When the gantry cutter travels, it drags the workshop's overhead hose festoon along by a short chain. I need the point on the machine where that chain hooks on.

It goes on the rear face of the mast's top, a 60 mm square steel tube with 3 mm walls, centred 60 mm below the tube's end. The chain ends in a hook of 10 mm wire. The pull is up to 200 N, mostly along the direction of travel, but it can come from above or from the side when the festoon lags. The hook must swing freely without touching the tube. Indoors, dusty, painted with the mast. 200 a year.

With 200 N to carry, stiffness and a good weld matter more than strength. The lug is a flat S235 plate, 6 mm thick, laser-cut and welded edge-on to the middle of the tube's rear face.

It is 50 mm long at the root and tapers to a tip with 12 mm corners, 38 mm out. The 14 mm hole clears the 10 mm hook. Its centre is 21 mm from the tube, which leaves 14 mm between hole and tube for the hook's wire. Outside the hole 10 mm of steel remains.

The worst pull is sideways, across the thin direction. 200 N × 21 mm = 4.2 N m on a root of 50 × 6 mm gives 14 MPa. From above it is under 2 MPa. A thinner plate would carry the load too, but 6 mm gives the hook a broader edge and takes a proper fillet weld.

CAD program (build123d, mm):

```python
"""Tow lug."""

from build123d import *

X = Vector(1, 0, 0)
Y = Vector(0, 1, 0)
CUT = Mode.SUBTRACT
TOW_LUG_T = 6


def aim(at, way, x_dir=None):
    """A place whose z points along way."""
    way = Vector(way)
    return Location(Plane(origin=at, x_dir=x_dir or (Y if abs(way.X) > 0.9 else X), z_dir=way))


def rod(d, spots, way, length, mode=Mode.ADD):
    with Locations(*[aim(p, way) for p in (spots if isinstance(spots, list) else [spots])]):
        Cylinder(d / 2, length, align=(Align.CENTER, Align.CENTER, Align.MIN), mode=mode)


def hole(d, spots, way, depth):
    rod(d, spots, way, depth, CUT)


def outline(points, radius=0):
    """A polygon with rounded corners; a third number is that corner's own radius."""
    with BuildSketch() as sketch:
        Polygon(*[p[:2] for p in points], align=None)
        for p in points:
            if r := p[2] if len(p) > 2 else radius:
                fillet(sketch.vertices().sort_by_distance((p[0], p[1], 0))[0], r)
    return sketch.sketch if sketch.sketch.faces()[0].normal_at().Z > 0 else Sketch([-sketch.sketch.faces()[0]])


def prism(sketch, plane, start, end, mode=Mode.ADD):
    """The sketch laid on that plane, from start to end along the plane's normal."""
    extrude(plane.offset(start) * sketch, amount=end - start, dir=plane.z_dir, mode=mode)


W = Plane.YZ

# Behind the mast's tip, for the chain that tows the shop's festoon
with BuildPart() as lug:
    prism(outline([(0, -25, 0), (38, -16, 12), (38, 16, 12), (0, 25, 0)]), W, -TOW_LUG_T / 2, TOW_LUG_T / 2)
    hole(14, Vector(-TOW_LUG_T / 2, 21, 0), X, TOW_LUG_T)

result = lug.part
```
